This part joins a 2 inch conduit to the roof of an outdoor meter box and lets the supply cables through. We make 20,000 a year.

Heights are from the roof's flat top, positions from the opening's centre. The opening is 60 across, in a raised rim 2.4 high whose sloping foot is 68.8 across. Four M5 nuts, 7.1 outside, stand 4.4 high at 64 x 54 centres; their threads reach 1.6 below the roof's top.

The conduit has 2 inch NPT thread: 60.3 outside, 11.5 threads an inch, taper 1:16, bore about 52.5. It must come to a definite stop, and cables pulled through must not touch its cut end or the roof's cut edge. No rain may enter round the rim. The hub must sit centred on the opening.

The hub needs a threaded sleeve, a hollow flange and a smooth throat in one piece. Die-cast aluminium A380 gives all three, and only the tapered, threaded bore is machined afterwards. The bore is drawn plain at 59, the thread's smallest major diameter.

The sleeve is 67 across and the hub 27.5 high. The pipe meets a shoulder 21 below the mouth. Below that, a 51 throat, narrower than the pipe's bore, hides the pipe's end. It reaches to 0.3 above the roof, inside the rim, so it covers the sheet's edge too. Its lower edges are rounded at 1.5 for the cables.

The flange, 88 x 83 and 8.5 high, is hollow underneath to keep the walls near 4. The hollow swallows the rim and the nuts, so the flange rests flat and water has to climb 2.4 to get in.

Two holes are countersunk, and their screws centre the hub. The other two have clearance for pan heads. Outer faces have 1.5 to 3 degrees of draft.

The model, in CadQuery:

```python
"""Hub."""

import cadquery as cq

M5_CLEAR = 5.5
NPT_END = 59
HUB_D = 67
HUB_H = 27.5
HUB_WALL = 4
FLANGE, FLANGE_H, FLANGE_R, HUB_SCREWS = (88, 83), 8.5, 7, (64, 54)
HUB_FLUSH = [(k * HUB_SCREWS[0] / 2, HUB_SCREWS[1] / 2, FLANGE_H) for k in (-1, 1)]
FLUSH_HEAD = 11.2  # the pair of screws at +Y is countersunk (ISO 10642 M5), and centres the hub
STOP_Z = 6.5
THROAT_D = 51
THROAT_WALL = 3.2
THROAT_Z = 0.3
THROAT_R = 1.5
RIM_D = 64
RIM_H = 2.4
HUB_NUT_L = 6


def hub_hollow():
    """The room over the roof's rim, and the holes over its nuts"""
    room = (
        cq.Sketch()
        .rect(FLANGE[0] - 2 * HUB_WALL, HUB_SCREWS[1] - 3 * HUB_WALL)
        .rect(HUB_SCREWS[0] - 3 * HUB_WALL, FLANGE[1] - 2 * HUB_WALL)
        .circle(RIM_D / 2 + RIM_H + 1)
        .clean()
        .vertices()
        .fillet(2)
    )
    hollow = (
        cq.Workplane("XY")
        .placeSketch(room)
        .extrude(FLANGE_H - HUB_WALL, taper=5)
        .faces(">Z")
        .edges()
        .fillet(1)
    )
    screws = cq.Workplane("XY").rarray(*HUB_SCREWS, 2, 2)
    for cone in (cq.Solid.makeCone(4.2, 4, HUB_NUT_L - 1), cq.Solid.makeCone(3.2, 2.9, FLANGE_H)):
        hollow = hollow.union(screws.eachpoint(lambda loc: cone.moved(loc)))
    return hollow


bore = NPT_END

flange = cq.Sketch().rect(*FLANGE).vertices().fillet(FLANGE_R)
boss = (
    cq.Workplane("XY", origin=(0, 0, FLANGE_H))
    .circle(HUB_D / 2)
    .extrude(HUB_H - FLANGE_H, taper=1.5)
)
hub = (
    cq.Workplane("XY")
    .placeSketch(flange)
    .extrude(FLANGE_H, taper=3)
    .union(boss)
    .faces("|Z and (not <Z)")
    .edges()
    .fillet(1.5)
    .cut(hub_hollow())
    .pushPoints(HUB_FLUSH)
    .cskHole(M5_CLEAR, FLUSH_HEAD, 90, depth=FLANGE_H)
    .cut(cq.Workplane("XY").circle(bore / 2).extrude(HUB_H))
)

# it hides the pipe's end and the roof's cut edge from the cables
inner, outer, roof = THROAT_D / 2, THROAT_D / 2 + THROAT_WALL, FLANGE_H - HUB_WALL
throat = (
    cq.Sketch()
    .polygon([
        (inner, THROAT_Z),
        (outer, THROAT_Z),
        (outer + 0.3, roof),
        (HUB_D / 2, roof),
        (HUB_D / 2, STOP_Z),
        (inner + 0.4, STOP_Z),
        (inner, THROAT_Z),
    ])
    .vertices(cq.selectors.BoxSelector((inner - 1, -1, -1), (outer + 0.1, HUB_H, 1)))
    .fillet(THROAT_R)
    .reset()
    .vertices(cq.selectors.NearestToPointSelector((outer, roof, 0)))
    .fillet(0.8)
)
hub = hub.union(cq.Workplane("XZ").placeSketch(throat).revolve(360, (0, 0, 0), (0, 1, 0)))

result = hub
```
